Please draw the lower half of the housing at a spraying drone's tail. It keeps spray and rain off a conformally coated circuit board and carries a radar of 90 g underneath. Coordinates: x toward the tail, y from the centre plane, z from the ground.

An upper cover meets it at z = 549 and laps 3 mm down outside its rear rim. A crossbeam, 60 x 40 mm, runs right across at x = 320, z = 480, with M4 threads in its underside at y = ±62. The side beams' flanges begin at y = ±146, and arm cables enter from both sides at x = 269, z = 480. More cables come in from the front, beside the battery, at about y = ±120 to ±142, z = 523, and a hose leaves there on each side at about y = ±141, z = 474. The battery's rear face is at x = 231. The radar hangs at x = 364 on M3 screws at y = ±18, with its cable between them; its top must be at z = 433.

Water that gets in must get out. Sun, chemicals, 0 to 40 °C; 1,000 a year.

ASA stands sunlight without paint, and at 1,000 a year a mould pays for a thin, shaped shell. The walls are 2 mm with rounded edges, and lean 1.5 to 2° so that the tray leaves its core.

In plan it fills the space between battery and beams: 6 mm behind the pack and 2 mm inside the flanges. The floor's underside is at z = 433 for the radar, with two screw holes and a 12 mm cable hole.

The crossbeam stands 27 mm above that face. Two tapered wells rise to meet it, so short M4 screws clamp plastic directly to metal and their heads stay inside the wells. Wide notches in the side walls, from z = 459 up, let the tray rise past the crossbeam from below and give the arm cables their way in. They also take the outer 40 mm of the front wall on each side, for the cables and hoses beside the battery. Spray can drift in there, which the board's coating must bear. Four 5 mm holes near the floor's front and rear edges drain it. The sprue sits under the floor, out of sight.

CAD program (CadQuery, mm):

```python
"""Tail tray."""

import math
import cadquery as cq

SIDES = (-1, 1)
CLEAR = {3: 3.4, 4: 4.5, 5: 5.5, 6: 6.6, 8: 9}  # ISO 273 medium


def sin(angle):
    return math.sin(math.radians(angle))


def cos(angle):
    return math.cos(math.radians(angle))


def tan(angle):
    return math.tan(math.radians(angle))


ARM_Z = {-1: 549, 1: 480}  # heights of the front and rear crossbeams
CROSS_X = 320
CROSS_W = 60
CROSS_H = 40
TRAY_SCREW = 62
COVER_WALL, COVER_EDGE, SEAM = 2, 6, 549
DRAIN_D = 5
TAIL_DRAINS = [(x, s * 90) for x in (254, 368) for s in SIDES]
TAIL_FLOOR = 433
TAIL_FACETS = [(180, -2, (237, 0, SEAM)), (90, -2, (0, 144, SEAM)), (42, -2, (360, 144, SEAM)), (0, -1.5, (386, 0, SEAM)), (0, -90, (0, 0, TAIL_FLOOR)), (0, 90, (0, 0, SEAM + 20))]
RADAR_SCREW = 18
REAR_RADAR_X = 364


def facet_plane(heading, rise, point, side=1):
    return cq.Plane(
        origin=(point[0], side * point[1], point[2]),
        normal=(cos(rise) * cos(heading), side * cos(rise) * sin(heading), sin(rise)),
    )


def faceted(facets, radius, inset=0):
    """A body bounded by facets (heading and rise of the normal, a point) and their mirror images in y, with rounded edges below its top."""
    core = cq.Workplane().box(1000, 1000, 2000)
    for heading, rise, point in facets:
        for side in SIDES if heading % 180 else (1,):
            outside = (
                cq.Workplane(facet_plane(heading, rise, point, side))
                .workplane(offset=-inset)
                .rect(4000, 4000)
                .extrude(2000)
            )
            core = core.cut(outside)
    return core.edges("not >Z").fillet(radius - inset)


def well(x, y, seat, inset, d=10):
    """A screw's well in a cover, open downward, whose floor bears on the frame at seat."""
    r, length = d / 2 + inset, 150
    return cq.Workplane(
        obj=cq.Solid.makeCone(
            r,
            r + length * tan(1.5),
            length,
            cq.Vector(x, y, seat - COVER_WALL + inset),
            cq.Vector(0, 0, -1),
        )
    )


def notch(body, x0, x1, z, y=(131, 200)):
    """Cut a drafted notch in both side walls of a cover, from z to its rim."""
    for s in SIDES:
        body = body.cut(
            cq.Workplane("XZ", origin=(0, s * sum(y) / 2, 0))
            .polyline([(x0, z), (x1, z), (x1 + 4, z + 110), (x0 - 4, z + 110)])
            .close()
            .extrude((y[1] - y[0]) / 2, both=True)
        )
    return body


def tail_body(inset=0):
    body = faceted(TAIL_FACETS, COVER_EDGE, inset)
    for s in SIDES:
        body = body.cut(well(CROSS_X, s * TRAY_SCREW, ARM_Z[1] - CROSS_H / 2, inset))
    return body


tray = tail_body().cut(tail_body(COVER_WALL))
tray = tray.cut(
    cq.Workplane(origin=(0, 0, SEAM)).box(1000, 1000, 100, centered=(True, True, False))
)
tray = notch(tray, 225, CROSS_X + CROSS_W / 2 + 1, ARM_Z[1] - CROSS_H / 2 - 1, (104, 200))

# screw holes, radar opening and drains, from the floor up
tray = (
    tray.copyWorkplane(cq.Workplane(origin=(0, 0, TAIL_FLOOR)))
    .pushPoints([(CROSS_X, s * TRAY_SCREW) for s in SIDES])
    .circle(CLEAR[4] / 2)
    .cutBlind(40)
    .pushPoints([(REAR_RADAR_X, s * RADAR_SCREW) for s in SIDES])
    .circle(CLEAR[3] / 2)
    .cutBlind(COVER_WALL)
    .pushPoints([(REAR_RADAR_X, 0)])
    .circle(12 / 2)
    .cutBlind(COVER_WALL)
    .pushPoints(TAIL_DRAINS)
    .circle(DRAIN_D / 2)
    .cutBlind(COVER_WALL)
)

result = tray
```
